This is the housing between elbow and wrist of a 7 kg robot arm. Datum: the wrist's cross axis, at the arm's middle.

- Rear: a reducer's 80 mm ring, its seat 254 mm back, with eight M3 screws on a 74 mm circle. An 18 mm cable way runs on the axis. Just ahead of the reducer's seat, a 32 mm lip seal, 4 mm wide, and the 20 mm collar of the cable way's liner sit in the housing.
- Front: the wrist is 55 mm wide and 43.5 mm in radius, and swings 122° up and down. It carries a drum 73 mm across, 49 to 75 mm out from the axis, on a disc 69 mm across that begins 44 mm out.
- Wrist supports: a 45 mm spigot on the left, 27 mm on the right, in line. The wrist reducer's 59 mm ring lies against the fork's left side, 28.5 mm from the middle, with eight M3 screws through it on a 54 mm circle. The right support has four M3 screws on a 36 mm circle. A 6 mm stop pin stands in the fork's right side, 34 mm behind the axis.
- Two motors, 40 mm square and 74 mm long, lie across the arm 91.5 and 151.5 mm back. One belt runs down each side to the wrist's axis.
- Top: a tool socket with a 26 mm square flange, 140 mm back and 21 mm left of the middle, on four M3 screws in a 20 mm square. An air valve hangs under the top wall, 204 mm back and 23 mm left, on two M3 screws 36 mm apart, with two M5 outlets 12 mm apart between them.
- Covers: seven M3 screws on each side. Inside, 208 mm back, a cable tie mount and an earth screw, both M4.
- Load: 69 N 230 mm ahead, 150 N 80 mm ahead.
- Washed down; belts must be reachable.
- Yearly: 400, with tooling to match.

Belts on both sides decide the form: a frame open to left and right, 80 mm between its cover faces. Each motor goes in from its own side, and each belt can be reached by taking off one cover.

A356 is sand cast, parted on the middle plane, with one core right through and one for the wrist's gap. At 400 a year a die would not pay. The top and bottom walls are about 5 mm at the covers and 7 mm in the middle.

The fork is milled 56.5 mm wide for the 55 mm wrist. Both support seats are bored in line from the left. Hollows above and below, behind the fork, let the drum swing in.

At the rear the loads make 69 × 0.484 + 150 × 0.334 = 83 N m. The worst of the eight M3 screws sees 4 × 83 / (8 × 0.074) = 560 N, well below its preload. Bosses inside carry the motor plates.

The model, in build123d:

```python
"""Forearm."""

import math
from functools import cache
from typing import NamedTuple
from build123d import *

FORE = 335
UP = (0, 0, 1)
DOWN = (0, 0, -1)
LEFT = (0, -1, 0)
RIGHT = (0, 1, 0)
REAR = (1, 0, 0)
STOCK = 2
RIDGE = 3
DRAFT = 1.5
LEAD_IN = 0.5
PITCH = {3: 0.5, 4: 0.7, 5: 0.8, 6: 1, 8: 1.25, 10: 1.5, 12: 1.75, 16: 1.5}
CLEAR = {3: 3.4, 4: 4.5, 5: 5.5, 6: 6.6, 8: 9, 10: 11, 12: 13.5}  # ISO 273 medium
SECTIONS = 40
FOREARM_ROWS = [
    (248.5, 0, 90, 51.5, 52, 14, 13, 2, 0, 8),
    (200, 0, 90, 51.5, 52, 16, 13, 2, 0, 8),
    (125, 0, 90, 51.5, 52, 17, 13, 2, 0, 8),
    (55, 0, 90, 48.5, 52, 15, 13, 2, 0, 8),
    (0, 0, 90, 43.3, 52, 13, 13, 1.2, 0, 8)]
J4_SEAT = -81
NECK_D = 86
FOREARM_END, FOREARM_SEAM, FORK_IN, FORK_DEEP = 245, 40, 28, 54
FOREARM_COVER_SCREWS = [(-37, 0), (0, 37), (0, -37), (120, 44), (120, -44), (236, 44), (236, -44)]
TOOL_SOCKET, SOCKET_SEAT, VALVE_AT, VALVE_SEAT = (140, -21), 48.5, (204, -23), 41
PORT_SEAT = 49
SOCKET_FLANGE = 26
SOCKET_SCREW = 10
WRIST_MOTOR = 35.5
PLATE_SLOTS = [(15, 29), (-15, -29)]
J5_FACE = 28.5
J5_FLANGE = 34
J5_TRUNNION_PCD = 36
J5_STOP_R = 34
J5_STOP_PIN = (6, 20)
FLANGE_D = 73


class Hat(NamedTuple):
    """Strain wave unit with a flanged flexspline and a crossed roller bearing."""
    size: int
    ratio: int
    rated: float  # largest mean torque
    outer: float
    ring: float  # circular spline
    length: float
    width: float  # of the bearing's outer ring
    outer_pcd: float
    ring_pcd: float
    count: int
    screw: int
    bore: float
    grams: int

    @property
    def cup(self):
        return round(2.54 * self.size)

    @property
    def top(self):
        """Where cup and wave generator end."""
        return self.length - 2

    @property
    def hub(self):
        """Where the wave generator's hub begins."""
        return self.top - round(self.size / 3) - CAM_HUB


class Belt(NamedTuple):
    """HTD 3M belt with its two pulleys."""
    teeth: int
    width: float
    driver: int
    driven: int

    @property
    def centres(self):
        free = BELT_PITCH * (self.teeth - (self.driver + self.driven) / 2)
        step = BELT_PITCH * (self.driven - self.driver) / (2 * math.pi)
        return (free + math.sqrt(free ** 2 - 8 * step ** 2)) / 4

    @property
    def pulley_width(self):
        return self.width + 1 + 2 * PULLEY_RIM


BELT_PITCH = 3
PULLEY_RIM = 0.7
J4_UNIT = Hat(17, 50, 34, 80, 60, 26.5, 19, 74, 54, 8, 3, 24, 570)
J5_UNIT = Hat(17, 100, 27, 80, 59, 18.5, 14, 74, 54, 8, 3, 8, 420)
J5_BELT = Belt(85, 6, 24, 24)
J6_BELT = Belt(125, 6, 24, 24)
SEALS = {"J2": (60, 78, 7), "J3": (40, 52, 5), "J4": (24, 32, 4), "J5": (25, 37, 4)}
CAM_HUB = 7


def sin(a):
    return math.sin(math.radians(a))


def cos(a):
    return math.cos(math.radians(a))


def tan(a):
    return math.tan(math.radians(a))


def polar(r, angle, z):
    return r * cos(angle), r * sin(angle), z


def ahead(at, way, distance):
    return tuple(p + distance * w for p, w in zip(at, way))


def facing(at, way, x=None):
    """The plane through at that looks along way."""
    return Plane(origin=at, x_dir=x or (RIGHT if way[0] else REAR), z_dir=way)


def bolt_circle(at, way, pcd, count, start=None):
    """Hole centres; unless a start is given, they straddle the main axes."""
    first = 180 / count if start is None else start
    return [tuple(facing(at, way).from_local_coords(polar(pcd / 2, first + 360 * k / count, 0))) for k in range(count)]


def at_y(points, y):
    return [(x, y, z) for x, z in points]


def rod(at, way, d, length, draft=0):
    if draft:
        return Solid.make_cone(d / 2, d / 2 - length * tan(draft), length, facing(at, way))
    return Solid.make_cylinder(d / 2, length, facing(at, way))


def block(x0, x1, y0, y1, z0, z1):
    return Solid.make_box(x1 - x0, y1 - y0, z1 - z0, Plane((x0, y0, z0)))


def revolved(profile, plane=Plane.XY):
    """Corners (radius, height), or (radius, height, blend), turned about the plane's normal."""
    with BuildPart() as body:
        with BuildSketch(Plane(plane.origin, plane.x_dir, -plane.y_dir)) as half:
            with BuildLine():
                Polyline(*[p[:2] for p in profile], close=True)
            make_face()
            for r, h, blend in [p for p in profile if len(p) == 3]:
                fillet(half.vertices().sort_by_distance((r, h, 0))[0], blend)
        revolve(axis=Axis(plane.origin, plane.z_dir))
    return body.part.solid()


def slab(at, way, width, height, corner, length, draft=0, x=None):
    """A rounded rectangle drawn out from at along way."""
    with BuildPart() as body:
        for reach in (0, length) if draft else (0,):
            lean = reach * tan(draft)
            with BuildSketch(facing(ahead(at, way, reach), way, x)):
                RectangleRounded(width - 2 * lean, height - 2 * lean, corner)
        loft(ruled=True) if draft else extrude(amount=length)
    return body.part.solid()


def ridged(x0, x1):
    """Cuts the stock on a casting's end faces to a low ridge on the parting, y = 0, for draft."""
    fall = 80 * tan(DRAFT)
    with BuildPart() as room:
        with BuildSketch():
            Polygon((x0, 0), (x0 + fall, -80), (x1 - fall, -80), (x1, 0), (x1 - fall, 80), (x0 + fall, 80), align=None)
        extrude(amount=100, both=True)
    return room.part


def bow(p, start, q, end):
    """Poles of the fair curve that leaves p heading start and reaches q heading end."""
    turn, dx, dy = end - start, q[0] - p[0], q[1] - p[1]
    first = last = math.hypot(dx, dy) / 3
    if abs(turn) > 1e-4:
        full = 4 / 3 * tan(turn / 4) / tan(turn / 2) / sin(turn)
        first, last = full * (dx * sin(end) - dy * cos(end)), full * (dy * cos(start) - dx * sin(start))
    return [p, (p[0] + first * cos(start), p[1] + first * sin(start)), (q[0] - last * cos(end), q[1] - last * sin(end)), q]


def outline(row, half=False):
    """One section of the arm: crowned top and bottom, four corners, two sides."""
    x, z, tilt, a, b, deep, wide, crown, belly, crease = row
    lean, bulge = 2 * math.degrees(math.atan(crown / (b - wide))), 2 * math.degrees(math.atan(belly / (a - deep)))
    back = bow((a - crown, wide - b), 90 - lean, (a - crown, b - wide), 90 + lean)
    corner = bow(back[-1], 90 + lean, (a - deep, b - belly), 180 - bulge - crease)
    side = bow(corner[-1], 180 - bulge, (deep - a, b - belly), 180 + bulge)
    curves = [[(u, -v) for u, v in corner[::-1]], back, corner]

    def place(u, v):
        return Vector(x + u * cos(tilt), v, z + u * sin(tilt))

    if half:
        ends = [place(a - deep, b), place(0, b), place(0, -b), place(a - deep, -b)]
        return Wire([Edge.make_bezier(*(place(*p) for p in c)) for c in curves] + [Edge.make_line(p, q) for p, q in zip(ends, ends[1:])])
    return Wire([Edge.make_bezier(*(place(s * u, s * v) for u, v in c)) for s in (1, -1) for c in curves + [side]])


def evenly(rows):
    """Rows at even steps, on curves that pass through the given ones and never overshoot them."""
    steps = [math.hypot(b[0] - a[0], b[1] - a[1], b[4] - a[4]) for a, b in zip(rows, rows[1:])]
    rates = [[(v - u) / h for u, v in zip(a, b)] for a, b, h in zip(rows, rows[1:], steps)]
    slopes = [rates[0], *([2 * p * q / (p + q) if p * q > 0 else 0 for p, q in zip(a, b)] for a, b in zip(rates, rates[1:])), rates[-1]]
    out = []
    for i in range(SECTIONS + 1):
        s, k = i * sum(steps) / SECTIONS, 0
        while k < len(steps) - 1 and s > steps[k]:
            s, k = s - steps[k], k + 1
        t, h = s / steps[k], steps[k]
        out.append([(1 + 2 * t) * (1 - t) ** 2 * a + t * (1 - t) ** 2 * h * p + t * t * (3 - 2 * t) * b + t * t * (t - 1) * h * q
                    for a, b, p, q in zip(rows[k], rows[k + 1], slopes[k], slopes[k + 1])])
    return out


def limb(rows, wall=0, nose=True):
    """The body through the rows, or with a wall the room inside it. A nose closes it round the last row's axis."""
    inner = []
    for k, (x, z, tilt, a, b, deep, wide, *rest) in enumerate(rows):
        low, high = rows[max(k - 1, 0)], rows[min(k + 1, len(rows) - 1)]
        flare = (high[4] - low[4]) / math.dist(low[:2], high[:2])
        inner.append((x, z, tilt, a - wall, b - wall * math.hypot(1, flare), deep - 0.7 * wall, wide - 0.7 * wall, *rest))
    body = Solid.make_loft([outline(row) for row in evenly(inner)])
    if nose:
        body = body.fuse(Solid.revolve(Face(outline(inner[-1], half=True)), 180, Axis((rows[-1][0], 0, rows[-1][1]), LEFT)))
    return body


class Cut(NamedTuple):
    """One machined feature. It starts at each of spots and goes depth into the metal; way points out at the tool."""
    kind: str
    name: str
    spots: list
    way: tuple
    size: object = None
    depth: float = 0
    extra: object = None


def faced(name, at, way, width, height, above=STOCK + 2):
    """All that stands over a rectangle is milled away."""
    return Cut("face", name, [ahead(at, way, above)], way, (width, height), above)


def milled(name, spots, way, d, depth, island=0):
    """A round recess, counterbore or spot face, perhaps round an island."""
    return Cut("round", name, spots, way, d, depth, island)


def sunk(name, seats, way, d, above):
    """Counterbores down to the given seats."""
    return milled(name, [ahead(p, way, above) for p in seats], way, d, above)


def bored(name, at, way, d, depth, lead=(LEAD_IN, 45)):
    """A fine-bored seat with a lead-in: its length, and its angle to the axis."""
    return Cut("seat", name, [at], way, d, depth, lead)


def back_bored(name, at, way, d, depth, hole):
    """A recess behind a wall, cut through the wall's hole; at is its floor."""
    return Cut("back", name, [at], way, d, depth, hole)


def pocketed(name, at, way, width, height, corner, depth):
    return Cut("pocket", name, [at], way, (width, height, corner), depth)


def zero_mark(axis, spot, way):
    """One of two like dimples that stand side by side when the axis is at zero"""
    return Cut("mark", f"J{axis} zero mark", [ahead(spot, way, 1)], way, 2, 1.1)


def drilled(name, spots, way, d, depth):
    return Cut("drill", name, spots, way, d, depth)


def reamed(name, spots, way, d, depth, deeper=1):
    """The drill goes deeper than the reamer, but for holes that are reamed to the bottom in a jig."""
    return Cut("ream", name, spots, way, d, depth, deeper)


def tapped(name, spots, way, m, depth, through=False):
    return Cut("tap", name, spots, way, m, depth, through)


def tie_seat(spot, way):
    return sunk("tie mount seat", [spot], way, 15, 2), tapped("tie mount screw", [spot], way, 4, 7)


def earth_seat(spot, way):
    return sunk("earth seat", [spot], way, 15, 2), tapped("earth screw", [spot], way, 4, 10)


def drill_point(d, depth):
    return [(d / 2, -depth), (0, -depth - d / 2 * tan(20))]


def cutter(cut):
    """What one feature takes away, below the origin."""
    size, depth = cut.size, cut.depth
    if cut.kind in ("face", "flat"):
        return block(-size[0] / 2, size[0] / 2, -size[1] / 2, size[1] / 2, -depth, 0)
    if cut.kind == "pocket":
        return slab((0, 0, -depth), UP, *size, depth)
    if cut.kind == "relief":
        return cutter(cut._replace(kind="face")) - [rod((pad.X, pad.Y, 0), DOWN, cut.extra[1], depth) for pad in cut.extra[0]]
    r = size / 2
    if cut.kind in ("groove", "under"):
        band = Face(cut.extra.offset_2d(r))
        return Solid.extrude((band - Face(cut.extra.offset_2d(-r))).face() if cut.extra.is_closed else band, (0, 0, -depth))
    if cut.kind == "slot":
        with BuildSketch() as slot:
            SlotCenterPoint((0, 0), cut.extra, size)
        return Solid.extrude(slot.face(), (0, 0, -depth))
    if cut.kind == "seat":
        lead, angle = cut.extra
        return revolved([(0, 0), (r + lead * tan(angle), 0), (r, -lead), (r, -depth), (0, -depth)])
    if cut.kind == "mark":
        return revolved([(0, 0), (r, 0), (r, -depth), (0, -depth - r * tan(31))])
    if cut.kind == "drill":
        return revolved([(0, 0), (r, 0), *drill_point(size, depth + 0.5)])
    if cut.kind == "sink":
        return revolved([(0, 0), (cut.extra / 2, 0), (r, r - cut.extra / 2), *drill_point(size, depth + 0.5)])
    if cut.kind == "ream":
        return revolved(list(dict.fromkeys([(0, 0), (r, 0), (r, -depth), (r - 0.1, -depth), *drill_point(size - 0.2, depth + cut.extra)])))
    if cut.kind == "tap":
        core, thread = size - PITCH[size], depth + 2 * PITCH[size] * cut.extra
        return revolved([(0, 0), (r, 0), (r, -thread), (core / 2, -thread), *drill_point(core, thread + 2 * PITCH[size])])
    island = cut.extra / 2 if cut.kind == "round" else 0
    return revolved([(island, 0), (r, 0), (r, -depth), (island, -depth)])


def hollowed(outer, *rooms):
    with BuildPart() as casting:
        add(outer)
        for room in rooms:
            add(room, mode=Mode.SUBTRACT)
    return casting.part


def square_of(half, z):
    return [(x, y, z) for x in (-half, half) for y in (-half, half)]


NECK_SEAT = FORE + J4_SEAT
J5_MOTOR_PLANE = facing((J5_BELT.centres, -WRIST_MOTOR, 0), LEFT)
J6_MOTOR_PLANE = facing((J6_BELT.centres, WRIST_MOTOR, 0), RIGHT)
FOREARM_TIE, FOREARM_EARTH = (208, -10.5, 0), (208, -10.5, -26)
LINER_D = 18
LINER_SEAT = 14
J4_SEAL_SEAT = 6


def plate_screws(plane, height=0):
    return [tuple(plane.from_local_coords((x, y, height))) for x, y in PLATE_SLOTS]


def socket_screws(z):
    return [(TOOL_SOCKET[0] + x, TOOL_SOCKET[1] + y, z) for x, y, _ in square_of(SOCKET_SCREW, 0)]


def valve_holes(offsets, z):
    return [(VALVE_AT[0] + x, VALVE_AT[1], z) for x in offsets]


@cache
def forearm_skin():
    return limb(FOREARM_ROWS)


@cache
def forearm_outer():
    with BuildPart() as body:
        add(forearm_skin())
        add(block(-100, 300, -FOREARM_SEAM - STOCK, FOREARM_SEAM + STOCK, -100, 100), mode=Mode.INTERSECT)
        add(ridged(-100, FOREARM_END + RIDGE), mode=Mode.INTERSECT)
        add(rod((FOREARM_END, 0, 0), REAR, NECK_D + 2 * STOCK, 30) & ridged(0, NECK_SEAT + 3 + RIDGE))
    return body.part


@cache
def forearm_fork():
    """The gap for the wrist, as cast, and the hollows that the flange swings into."""
    with BuildPart() as fork:
        add(slab((-10, 0, -70), UP, 2 * (FORK_DEEP - STOCK + 10), 2 * (FORK_IN - STOCK), 9, 140))
        for turn, floor, r in [(side * turn, floor, FLANGE_D / 2 + room) for side in (-1, 1) for turn, floor, room in ((56, 41, 1.7), (66, 41.5, 1.6), (77, 42, 1.5))]:
            way = (cos(turn), 0, sin(turn))
            add(revolved([(0, floor), (r, floor, 3), (r + 1, 92), (0, 92)], Plane((0, 0, 0), (-way[2], 0, way[0]), way)))
    return fork.part


@cache
def forearm_room():
    with BuildPart() as room:
        with BuildSketch(Plane.XZ) as opening:
            upper = [(FORK_DEEP + 9, 15), (82, 43), (125, 44.5), (238, 44.5)]
            Polygon(*[(x, -z) for x, z in upper], *upper[::-1], align=None)
            fillet(opening.vertices(), 4)
            with Locations(*FOREARM_COVER_SCREWS[3:]):
                Circle(5.5, mode=Mode.SUBTRACT)
        extrude(amount=FOREARM_SEAM + STOCK, both=True)
        for plane in (J5_MOTOR_PLANE, J6_MOTOR_PLANE):
            for x, y, z in plate_screws(plane, 1.5):
                add(slab((x, y, z + math.copysign(10, z)), tuple(-plane.z_dir), 10, 30, 4.5, 14), mode=Mode.SUBTRACT)
        add(slab((FOREARM_TIE[0], FOREARM_TIE[1] + 1.5, -23), LEFT, 11, 58, 5, 16), mode=Mode.SUBTRACT)
        add(slab((*VALVE_AT, VALVE_SEAT - 1.5), UP, 50, 22, 3, 10), mode=Mode.SUBTRACT)
        add([rod(spot, UP, 9, 10) for spot in socket_screws(SOCKET_SEAT - 12)], mode=Mode.SUBTRACT)
    return room.part


def forearm_side_cuts(way, plane):
    return (pocketed("cover face", ((FOREARM_END + 0.5 - 58) / 2, way[1] * (FOREARM_SEAM + 3), 0), way, FOREARM_END + 0.5 + 58, 130, 10.5, 3),
            tapped("cover screws", at_y(FOREARM_COVER_SCREWS, way[1] * FOREARM_SEAM), way, 3, 7),
            pocketed("motor plate seat", (plane.origin.X, way[1] * FOREARM_SEAM, 0), way, 50, 73, 6.5, FOREARM_SEAM - WRIST_MOTOR),
            tapped("motor plate screws", plate_screws(plane), way, 4, 8.5))


FOREARM_CUTS = [
    *forearm_side_cuts(LEFT, J5_MOTOR_PLANE),
    milled("cartridge recess", [(0, -FOREARM_SEAM, 0)], LEFT, 63, FOREARM_SEAM - J5_FLANGE),
    bored("cartridge seat", (0, -J5_FLANGE, 0), LEFT, 45, 9),
    back_bored("J5 ring gear face, square to it", (0, -J5_FACE, 0), LEFT, J5_UNIT.ring + 2, 2 * STOCK, 45),
    bored("trunnion seat, in line with it", (0, J5_FLANGE - 9, 0), LEFT, 27, 9.5),
    drilled("J5 ring gear screws", bolt_circle((0, -J5_FLANGE, 0), LEFT, J5_UNIT.ring_pcd, J5_UNIT.count, 0), LEFT, CLEAR[3], 8),
    pocketed("valve face", (VALVE_AT[0], -FOREARM_SEAM, VALVE_SEAT - 8), LEFT, 58, 16, 6.5, 30),
    *forearm_side_cuts(RIGHT, J6_MOTOR_PLANE),
    *tie_seat(FOREARM_TIE, RIGHT),
    *earth_seat(FOREARM_EARTH, RIGHT),
    milled("trunnion recess", [(0, FOREARM_SEAM, 0)], RIGHT, 45, FOREARM_SEAM - J5_FLANGE),
    milled("trunnion lead-in", [(0, J5_FLANGE, 0)], RIGHT, 28, LEAD_IN),
    tapped("trunnion screws", bolt_circle((0, J5_FLANGE, 0), RIGHT, J5_TRUNNION_PCD, 4), RIGHT, 3, 8, through=True),
    reamed("J5 stop pin", [(J5_STOP_R, FOREARM_SEAM, 0)], RIGHT, J5_STOP_PIN[0], FOREARM_SEAM - FORK_IN + STOCK),
    pocketed("fork", (-5, (J5_FACE - FORK_IN) / 2, 50), UP, 2 * (FORK_DEEP + 5), FORK_IN + J5_FACE, 10.5, 51),
    pocketed("tool socket seat", (*TOOL_SOCKET, SOCKET_SEAT + 3), UP, SOCKET_FLANGE + 4, SOCKET_FLANGE + 4, 5.5, 3),
    drilled("tool socket", [(*TOOL_SOCKET, SOCKET_SEAT)], UP, 16.5, 7),
    tapped("tool socket screws", socket_screws(SOCKET_SEAT), UP, 3, 6.5),
    sunk("valve screw heads", valve_holes((-18, 18), 47.5), UP, 6.5, 5),
    drilled("valve screws", valve_holes((-18, 18), 47.5), UP, CLEAR[3], 8),
    sunk("air outlet seats", valve_holes((-6, 6), PORT_SEAT), UP, 10, 3),
    tapped("air outlets", valve_holes((-6, 6), PORT_SEAT), UP, 5, PORT_SEAT - VALVE_SEAT, through=True),
    pocketed("fork", (-5, (J5_FACE - FORK_IN) / 2, -50), DOWN, 2 * (FORK_DEEP + 5), FORK_IN + J5_FACE, 10.5, 51),
    faced("neck end", (NECK_SEAT + 3, 0, 0), REAR, 96, 96),
    milled("neck", [(NECK_SEAT + 3, 0, 0)], REAR, 140, NECK_SEAT + 3 - FOREARM_END, NECK_D),
    bored("J4 reducer seat", (NECK_SEAT + 3, 0, 0), REAR, J4_UNIT.outer, 3),
    bored("J4 seal seat", (NECK_SEAT, 0, 0), REAR, SEALS["J4"][1], SEALS["J4"][2] + LEAD_IN),
    milled("room for the J4 shaft", [(NECK_SEAT - 4, 0, 0)], REAR, 27, J4_SEAL_SEAT - 4),
    bored("liner seat", (NECK_SEAT - J4_SEAL_SEAT, 0, 0), REAR, LINER_D + 2, LINER_SEAT - J4_SEAL_SEAT),
    drilled("harness way", [(NECK_SEAT - LINER_SEAT, 0, 0)], REAR, LINER_D, 3),
    tapped("J4 reducer screws", bolt_circle((NECK_SEAT, 0, 0), REAR, J4_UNIT.outer_pcd, J4_UNIT.count), REAR, 3, 7),
    zero_mark(4, (FOREARM_END - 5, 0, 51.5), UP),
    zero_mark(5, (0, -32, 42.5), UP)]
blank = hollowed(forearm_outer(), forearm_fork(), forearm_room())
cuts = FOREARM_CUTS

with BuildPart() as piece:
    add(blank)
    add([tool.moved(facing(spot, cut.way).location) for cut in cuts for tool in [cutter(cut)] for spot in cut.spots], mode=Mode.SUBTRACT)

result = piece.part
```
